If a walking operator gets pinned by the tiller of our truck, the tiller head must sense it and signal the drive's controller. I need the part the body touches. It must work when pushed from above or from behind. The truck drives only with the tiller tilted back 30° to 60° from upright, toward the operator.

Take the switch axis on the head's flat top as datum, x forward. The top runs from x = −21 to 50 and is 82 mm wide. The plunger stands 14 mm high and has 3 mm of travel. Round it are a 20 mm collar, 2 mm high, and a 14 mm return spring that is 12 mm long at rest and pushes 13 N. Behind the head, a 44 mm wide knuckle takes a 4 × 70 mm pin at x = −34, z = −21. A 62 mm wide ledge at x = −29, z = −34 to −28, can serve as a stop.

Expect rain and a full body's push. Yearly need: 150.

One part has to answer two directions of push, so I make it a flap with its hinge low behind the head. A push down on top, or forward on the rear face above the hinge, turns it the same way. A push below the hinge does not. With the tiller tilted back 30° to 60°, though, a flat body first meets the rounded edge between top and rear face, over 25 mm above the hinge.

It swings 4°. The plunger is 34 mm ahead of the hinge and goes down about 2.4 mm, inside its 3 mm of travel. The flap then lies flat on the head, which takes the body's push instead of the switch. At rest, two tails below the hinge meet the ledge.

The flap is 72 mm wide, to be hit without aiming, and its side edges are rounded by 1.5 mm. Underneath, a 26 mm recess clears the collar and a 15 mm pocket seats the spring at 14 mm. A 44.8 mm gap takes the knuckle, and the pin has 0.3 mm of play. Sintered PA12 makes the curved body, pocket and hinge in one piece without a mould, and it is dyed.

CAD program (CadQuery, mm):

```python
"""Belly button. A flap about the top of the head. Its hinge lies low behind, so that a push from above or from behind lays it on the head and presses the switch."""

import math
import cadquery as cq

BELLY_HALF = 36
BELLY_HINGE, BELLY_SWING, BELLY_KNUCKLE, BELLY_TAIL, BELLY_PIN = (-34, -21), 4, 22, (-29, -34), (4, 70)  # from the switch on top of the head
BELLY_SEAT = 14
BELLY_SPRING = dict(wire=1.2, outer=14, active_coils=3, free_length=16)


def polar(centre, radius, angle):
    return (centre[0] + radius * math.cos(math.radians(angle)), centre[1] + radius * math.sin(math.radians(angle)))


def heading(a, b):
    return math.degrees(math.atan2(b[1] - a[1], b[0] - a[0]))


def outline(*corners):
    """A closed profile on XZ through corners (x, z); a third number rounds that corner."""
    spots = [cq.Vector(*c[:2]) for c in corners]
    profile = cq.Workplane("XZ")
    for k, corner in enumerate(corners):
        here, radius = spots[k], corner[2] if len(corner) > 2 else 0
        back, on = (spots[k - 1] - here).normalized(), (spots[(k + 1) % len(spots)] - here).normalized()
        half = back.getAngle(on) / 2
        start, end = (here + way * (radius / math.tan(half)) for way in (back, on))
        profile = profile.lineTo(start.x, start.y) if k else profile.moveTo(start.x, start.y)
        if radius:
            middle = here + (back + on).normalized() * (radius * (1 / math.sin(half) - 1))
            profile = profile.threePointArc((middle.x, middle.y), (end.x, end.y))
    return profile.close()


def turned_about(point, centre, angle):
    return polar(centre, math.dist(point, centre), heading(centre, point) + angle)


front, rear = (turned_about((x, 0), BELLY_HINGE, BELLY_SWING) for x in (49, -26))
outer = BELLY_TAIL[0] - 10
button = (
    outline(front, (46, 14, 4), (10, 24, 70), (-28, 12, 20), (outer, -16, 10), (outer, BELLY_TAIL[1], 3), BELLY_TAIL, (BELLY_TAIL[0], -16, 10), (*rear, 5))
    .extrude(BELLY_HALF, both=True)
    .faces("<Y or >Y")
    .edges()
    .fillet(1.5)
)
button = button.cut(cq.Workplane("XY").circle(13).extrude(7))
button = button.cut(cq.Workplane("XY").circle(BELLY_SPRING["outer"] / 2 + 0.5).extrude(BELLY_SEAT))
button = button.cut(
    cq.Workplane("XY", origin=(BELLY_HINGE[0], 0, BELLY_HINGE[1] + 8 - 30))
    .box(20, 2 * BELLY_KNUCKLE + 0.8, 30, centered=(True, True, False))
)
button = button.cut(
    cq.Workplane("XZ", origin=(BELLY_HINGE[0], 0, BELLY_HINGE[1]))
    .circle(BELLY_PIN[0] / 2 + 0.15)
    .extrude(BELLY_HALF + 1, both=True)
)

result = button
```
